This panel closes the underside of a 6 m uncrewed boat between its bilge panels, from the transom (x = 0) to x = 5,604 mm; it is 574 mm wide at x = 2,600, 473 aft and about 104 forward, and rises 13.5° aft of x = 1,700 and 16° ahead of x = 4,530, through radii of 3 and 2.5 m. A 270 kg keel hangs from eight M16 bolts (x = 2,621, 2,881, 3,101, 3,361; y = ±65) and pulls with 1.8 kN·m at 90° heel, while 50 mm tubes pass at x = 240 (upright) and x = 1,072 (raked 8°, rising forward), M20 stems at x = 2,100 and 2,380, y = 215, and a sounder's M8 bolts at x = 4,065 ± 88, y = ±83, with its 30 mm stem at (4,020, 40). Eight frames, centred at x = 806, 1,206, 2,516, 2,991, 3,466, 3,941, 4,414 and 5,106, locate by tabs 13 × 12 mm and 5 long at y = ±60; six panels a year work in sea water.

The panel curves one way only, so I cut it flat from phenolic laminate on a CNC router and bend both ends up over a form. A laser would char laminate this thick. Stock sheets end short of the 5.7 m that the panel measures flat, so lengths are first glued end to end, with 240 mm scarfs (12:1) clear of the keel, the bends and the holes. No mould is needed for six a year.

The keel sets the thickness. At 90° heel, 1.8 kN·m over bolt rows 130 mm apart pulls each of four bolts with about 3.5 kN. I take 20 mm, which still bends: at the 2.5 m radius its faces strain by 10 / 2,510 = 0.4%.

The frame tabs stand in blind holes, 18 mm across and 12 deep. A round hole takes the tab's 17.7 mm diagonal, and about 6 mm of laminate or more stays unbroken under it, also where the panel slopes. These holes are bored upright, once the panel is bent and clamped to its form: bored square to the sloping ends while it is flat, they would catch the tabs' corners by about 0.6 mm.

The raked tube meets the rising run at 21.5° and needs an opening about 187 mm long, so its slot is 220 × 54 mm. The upright tube gets a 60 mm hole square to the sloping panel. The upright tube has 1 mm or more all round to be lined up before resin is poured, and the raked one 2 mm at each side. The slot's middle lies at x = 1,075, which leaves 16 mm at each end, or 6 mm up and down. With its middle 15 mm farther aft, at x = 1,060, its forward end would clear the raked tube by only 1.4 mm, and the tube could drop just 0.5 mm. Bolts and stems have plain clearance holes.

CAD program (build123d, mm):

```python
"""Bottom."""

import math
from functools import cache
from build123d import *

def sin(degrees):
    return math.sin(math.radians(degrees))


def cos(degrees):
    return math.cos(math.radians(degrees))


def tan(degrees):
    return math.tan(math.radians(degrees))


FLIP = Rot(180, 0, 0)
PORT, STARBOARD = 1, -1
HANDS = (STARBOARD, PORT)
LENGTH, HALF_BEAM = 6000, 650
KNUCKLE, DECK = 1500, 2155
SKIN = 8
PLANK = 20
PANEL = 12
HEAVY = 15
BOND = 0.1  # glue line
SIDE = (9400, 2500, 2)  # radius in plan, widest at, lean inward
BILGE = (12400, 2600, -35)  # the same for the panel under the knuckle
AFT_KNEE, AFT_SLOPE = 1200, 15
FORE_KNEE, FORE_SLOPE = 4420, 11
STEM = 5610  # where the nose cap begins
BOTTOM = 960  # underside of the flat bottom
RUN = (1700, 13.5, 3000)  # corner, rise and radius of the bottom aft
FOREFOOT = (4530, 16, 2500)  # the same forward
UNDER_DECK, FLOOR = DECK - SKIN, BOTTOM + PLANK


def deck_z(x):
    """Underside of the deck."""
    return UNDER_DECK - max(0, (AFT_KNEE - x) * tan(AFT_SLOPE), (x - FORE_KNEE) * tan(FORE_SLOPE))


def floor_z(x):
    """Inside of the bottom."""
    (corner, rise, radius), way = (RUN, -1) if x < LENGTH / 2 else (FOREFOOT, 1)
    past = way * (x - corner) + radius * tan(rise / 2)
    if past < radius * sin(rise):
        return FLOOR + radius - math.sqrt(radius**2 - max(past, 0) ** 2)
    return FLOOR + way * (x - corner) * tan(rise)


def corners(x, y):
    return [(i * x / 2, j * y / 2) for i in (-1, 1) for j in (-1, 1)]


def spots(places, points, z=0):
    """The points of a hole pattern, on each of the places."""
    return [place * Pos(x, y, z) for place in (places if isinstance(places, list) else [places]) for x, y in points]


STEM_X = STEM - 6 - HEAVY
BULKHEAD_X = (AFT_KNEE, 2510, 3460, FORE_KNEE - PANEL)
STEERING_FRAME_X = 800
TANK_FRAME_X = 2985
PAYLOAD_FRAME_X = 3935
BOW_FRAME_X = 5100
RING_X = (STEERING_FRAME_X, TANK_FRAME_X, PAYLOAD_FRAME_X, BOW_FRAME_X)
TAB_Y = 60
TAB_HOLE = (18, 12)
TAB_AT = [Pos(x + PANEL / 2, hand * TAB_Y, floor_z(x + PANEL / 2)) for x in BULKHEAD_X + RING_X for hand in HANDS]
BEARER_WINDOWS = (1960, 2100, 2240, 2380)
KEEL_X = TANK_FRAME_X + PANEL / 2
KEEL_FLANGE = (820, 180, 20)
BACKING_AT, BACKING_HOLES = [Pos(KEEL_X + way * 240, 0, FLOOR + BOND) for way in (-1, 1)], corners(260, 130)
KEEL_BOLT_AT = [at * FLIP for at in spots(BACKING_AT, BACKING_HOLES, -BOND - PLANK - KEEL_FLANGE[2])]
SLOT = (1075, 220, 54)  # where the stern tube passes the bottom: middle, length, width


def on_run(x):
    """A place on the inside of the straight run of the bottom."""
    return Pos(x, 0, floor_z(x)) * Rot(0, RUN[1], 0)


STOCK_X = 240
RUDDER_HOLE = 60
COOLER_AT = Pos(BEARER_WINDOWS[2], 215, BOTTOM)
COOLER_STEMS = [(-140, 0), (140, 0)]
SOUNDER_AT = Pos(4065, 0, BOTTOM)
SOUNDER_HOLES = corners(176, 166)
SOUNDER_STEM = (-45, 40)
SOUNDER_SCREW_AT = [at * FLIP for at in spots(SOUNDER_AT, SOUNDER_HOLES, -12)]
CLEARANCE = {3: 3.4, 4: 4.5, 5: 5.5, 6: 6.6, 8: 9, 10: 11, 12: 13.5, 16: 17.5}


def holes_for(places, d, home=Pos(), depth=None):
    """Holes on the axes of screws and fittings, in a piece that stands at home."""
    with Locations(*[home.inverse() * place for place in places]):
        Hole(d / 2, depth)


def drum(skin, inset, hand):
    """The cylinder whose wall a side or bilge panel follows."""
    radius, widest, lean = skin
    normal, axis = Vector(0, hand * cos(lean), sin(lean)), Vector(0, -hand * sin(lean), cos(lean))
    centre = Vector(widest, hand * HALF_BEAM, KNUCKLE) - normal * radius
    return Solid.make_cylinder(radius - inset, LENGTH, Plane(centre - axis * LENGTH / 2, x_dir=-normal, z_dir=axis))


def side_profile(x0, x1, bond, headroom):
    """The room between the bottom and the decks, seen from the side."""
    bottom = [(x0, floor_z(x0) + bond), (RUN[0], FLOOR + bond), (FOREFOOT[0], FLOOR + bond), (x1, floor_z(x1) + bond)]
    with BuildSketch(Plane.XZ) as sketch:
        Polygon(*bottom, *[(x, deck_z(x) - headroom) for x in (x1, FORE_KNEE, AFT_KNEE, x0)], align=None)
        for corner, (_, _, radius) in zip(bottom[1:], (RUN, FOREFOOT)):
            fillet(sketch.vertices().sort_by_distance(corner)[0], radius)
    return sketch.sketch


@cache
def hull_form(side_inset, bilge_inset, bond, x1=STEM, headroom=None):
    with BuildPart() as form:
        extrude(side_profile(0, x1, bond, bond if headroom is None else headroom), HALF_BEAM + 50, both=True)
        for hand in HANDS:
            add(drum(SIDE, side_inset, hand), mode=Mode.INTERSECT)
            add(drum(BILGE, bilge_inset, hand), mode=Mode.INTERSECT)
    return form.part


def slot_sketch(gap):
    with BuildSketch(Plane(on_run(SLOT[0]))) as sketch:
        SlotOverall(SLOT[1] - 2 * gap, SLOT[2] - 2 * gap)
    return sketch.sketch


with BuildPart() as bottom:
    inside = [face for face in hull_form(0, -1, 0, STEM_X + HEAVY).faces() if face.normal_at().Z < -0.9]
    add(Solid.thicken(Shell(inside), PLANK))
    extrude(slot_sketch(0), 2 * PLANK, both=True, mode=Mode.SUBTRACT)
    holes_for([on_run(STOCK_X + 1.5)], RUDDER_HOLE, depth=2 * PLANK)
    holes_for(KEEL_BOLT_AT, CLEARANCE[16], depth=50)
    holes_for(SOUNDER_SCREW_AT, CLEARANCE[8], depth=50)
    holes_for(spots(SOUNDER_AT, [SOUNDER_STEM]), 31, depth=50)
    holes_for(spots(COOLER_AT, COOLER_STEMS), 21, depth=50)
    holes_for(TAB_AT, TAB_HOLE[0], depth=TAB_HOLE[1])

result = bottom.part
```
